This disc carries a clock's works, under 0.5 kg, and shows between its gears. Datum: centre of the front face, seen from behind, y toward XII. The wall is 28 mm behind that face; keep 2 mm clear.

- Dial ring, in front: solid from radius 148 to 160, open beyond. Only at II is this band cut, by windows within 53 mm of (−146.5, 94.5). Four 2.9 mm screws at radius 154, on the axes.
- Movement: 55.6 mm square, passes through the centre.
- Drive: 74 x 64 at (0, 64), 21 deep. Screws at (−44, 48) and (44, 80). A 12.5 mm socket passes forward at (0, 75).
- Battery box: 63 x 34 at (0, 121), 20.4 deep with its door screw. Screws at (±39, 103.5) and (±39, 138.5).
- Both boxes have 1.5 mm flanges, seated 4.5 mm above their floors, and 2.9 x 8 screws.
- Gear base, in front: 2.9 x 16 screws from behind at (100, −15), (70, −70) and (−85, −36), at least 8 mm into it. A 3 mm post at (0, −32), the stub of its gate, needs room, and so does a finger there when the movement's cell is changed from behind.

Yearly need: 20,000.

With a flange 4.5 mm above its floor, the drive reaches 16.5 mm behind the disc's back. The wall then allows a board of up to 28 − 2 − 16.5 = 9.5 mm, so I take 9 mm MDF, painted. The disc is 320 mm across, which covers the ring's solid band and stops where the openings begin. At II the ring's windows cut into that band, so the disc's edge shows there.

Everything is routed and drilled from behind in one set-up, so all the positions share one zero. Each box gets a pocket 5 mm deep and 0.5 mm larger all round. The flange seats before the floor touches, and 4 mm of board stays in front. The movement's opening goes right through, with the same 0.5 mm.

The flange screws enter 6.5 mm, so their 2 mm pilots stop at 7.5 and leave the face whole. The gear base's screw heads are sunk 1.5 mm, which puts 8.5 mm of screw into the base. Two 14 mm holes pass the drive's socket and clear the post. The post's hole is too narrow for an adult's finger, which is 16 to 20 mm wide, and the movement covers part of it. So the finger room is missed: this hole must grow to 22 mm, which leaves 32 + 11 − 27.8 = 15.2 mm beside the movement.

The part in CadQuery (millimetres):

```python
"""Centre disc. Face on z = 0, back toward +z."""

from math import cos, radians, sin
import cadquery as cq


def polar(r, angle, about=(0, 0)):
    return about[0] + r * cos(radians(angle)), about[1] + r * sin(radians(angle))


BOARD = 9
BAND_R = 160
WELL_R = 148
DISC_SCREWS = [polar((BAND_R + WELL_R) / 2, a) for a in (0, 90, 180, 270)]
SEAT_DEPTH, SEAT_FIT, POCKET_R, DISC_HOLE_D = 4.5, 0.5, 3.2, 14  # both boxes are let into the disc
POCKET_DEPTH = SEAT_DEPTH + SEAT_FIT
PILOT_D, PILOT_DEPTH, CLEAR_D, SINK_D, HEAD_SUNK = 2, 7.5, 3.2, 6.5, 1.5  # 2.9 mm screws in MDF
MODULE = 1.5
WHEEL_Z = 50
TOP_WAY = 90
TOP_AT = polar(MODULE * WHEEL_Z, TOP_WAY)
BASE_SCREWS = [(-100, -15), (-70, -70), (85, -36)]
FEED_AT = (0, -32)
MOVEMENT_W = 55.6
CASE_AT = (0, 64)
CASE_SIZE = (74, 64)
EAR_OUT = 7
CASE_SCREWS = [(CASE_AT[0] + side * (CASE_SIZE[0] / 2 + EAR_OUT), CASE_AT[1] + side * 16) for side in (-1, 1)]
BATTERY_AT = (0, 121)
BATTERY_SIZE = (63, 34)
FLANGE_SCREWS = [(i * 39, j * 17.5) for i in (-1, 1) for j in (-1, 1)]
DISC_PILOTS = CASE_SCREWS + [(BATTERY_AT[0] + x, BATTERY_AT[1] + y) for x, y in FLANGE_SCREWS]
DISC_HOLES = [TOP_AT, FEED_AT]  # for the output gear's socket, and for the base's gate stub and a finger beside the movement's cell
DISC_SINKS = [(-x, y) for x, y in BASE_SCREWS]
DISC_POCKETS = [((0, 0), (MOVEMENT_W, MOVEMENT_W), BOARD), (CASE_AT, CASE_SIZE, POCKET_DEPTH), (BATTERY_AT, BATTERY_SIZE, POCKET_DEPTH)]

disc = cq.Workplane("XY").circle(BAND_R).extrude(BOARD)

for place, (w, h), depth in DISC_POCKETS:
    pocket = cq.Sketch().rect(w + 2 * SEAT_FIT, h + 2 * SEAT_FIT).vertices().fillet(POCKET_R)
    disc = disc.faces(">Z").workplane(origin=(*place, BOARD)).placeSketch(pocket).cutBlind(-depth)

disc = (
    disc.faces(">Z")
    .workplane(origin=(0, 0, BOARD))
    .pushPoints(DISC_HOLES)
    .hole(DISC_HOLE_D)
    .pushPoints(DISC_SCREWS)
    .hole(CLEAR_D)
    .pushPoints(DISC_SINKS)
    .cboreHole(CLEAR_D, SINK_D, HEAD_SUNK)
    .pushPoints(DISC_PILOTS)
    .hole(PILOT_D, PILOT_DEPTH)
)

result = disc
```
